- Job: the pivot on which a pipette's lower part turns in the handle. It also guides the top of the piston shaft.
- Datum: the lower end of the handle's spigot; heights upward.
- Handle: a 14.5 mm bore from the datum up, clear to 14 mm, with a 0.8 mm lead-in at its mouth.
- Lower part: a plastic neck with an M12 x 0.75 thread up to 3 mm and an 11.1 mm pilot up to 5.0 mm, joined for good.
- A rubber ring, 16 mm outside, pushes up at -1.5 mm to give friction. The bore round it is 16.9 mm.
- Shaft: 3.99 mm, sliding. A 7 mm clip on it rises to 4.6 mm.
- From above, a 7 mm tail comes down to 9.0 mm, with a 12 mm clip down to 10.2 mm.
- The shaft's other bearing ends at -34.7 mm. Tilt of the shaft is volume error, so the span should be long.
- Steam; 5,000 a year.

Two fits decide this part, journal and shaft bore, and they must be concentric. Turned brass allows both in one holding, and runs well on stainless steel and plastic.

The journal is 14.46 mm across and 12.5 mm long. With 0.04 mm of play over about 11.4 mm of contact, the lower part can tilt 0.2°. A flange, 16.6 mm across and 1.5 mm thick, sits between the spigot's end and the rubber ring.

The shaft's bearing is a web from 5.0 to 8.0 mm with a 4.0 mm bore. It can't be lower because of the shaft's clip and the neck's pilot, and it stays 1 mm under the descending tail. That gives a span of 42.7 mm to the far end of the other bearing. Above the web, a 12.8 mm recess takes the 12 mm clip.

The M12 thread comes from below. Two slots in the top rim take a key for tightening.

The part in build123d (millimetres):

```python
"""Neck ring. Z = 0 is the flange's underside, 1.5 mm below the datum."""

from build123d import *

JOURNAL_D = 14.5
JOURNAL_PLAY = 0.04
KEY_SLOT = (1.5, 1.2)
NECK_D = 12
NECK_RING_D, NECK_RING_T, NECK_RING_L, NECK_RING_RIM_D = 16.6, 1.5, 14, 12.8
NECK_THREAD_L = 5.2
NECK_PILOT_D = 11.2
NECK_WEB = (6.5, 9.5)
SHAFT_D = 4


def revolved(*points):
    """A solid about Z from its half section (radius, height)."""
    with BuildPart() as part:
        with BuildSketch(Plane.XZ):
            Polygon(*points, align=None)
        revolve(axis=Axis.Z)
    return part.part


def with_key_slots(solid, z, inner, count=2, depth=KEY_SLOT[1]):
    """Slots in the face at z, from radius inner outward, by which a piece is turned."""
    with BuildPart() as part:
        add(solid)
        with BuildSketch(Plane.XY.offset(z)), PolarLocations(inner + 3, count):
            SlotOverall(6, KEY_SLOT[0])
        extrude(amount=depth, both=True, mode=Mode.SUBTRACT)
    return part.part


flange, r, rim, pilot, (low, high) = NECK_RING_T, (JOURNAL_D - JOURNAL_PLAY) / 2, NECK_RING_RIM_D / 2, NECK_PILOT_D / 2, NECK_WEB
turned = revolved((NECK_D / 2, 0), (NECK_RING_D / 2, 0), (NECK_RING_D / 2, flange), (r, flange), (r, NECK_RING_L - 0.3), (r - 0.3, NECK_RING_L),
                  (rim, NECK_RING_L), (rim, high), (SHAFT_D / 2, high), (SHAFT_D / 2, low), (pilot, low), (pilot, NECK_THREAD_L), (NECK_D / 2, NECK_THREAD_L))

result = with_key_slots(turned, NECK_RING_L, rim - 1)
```
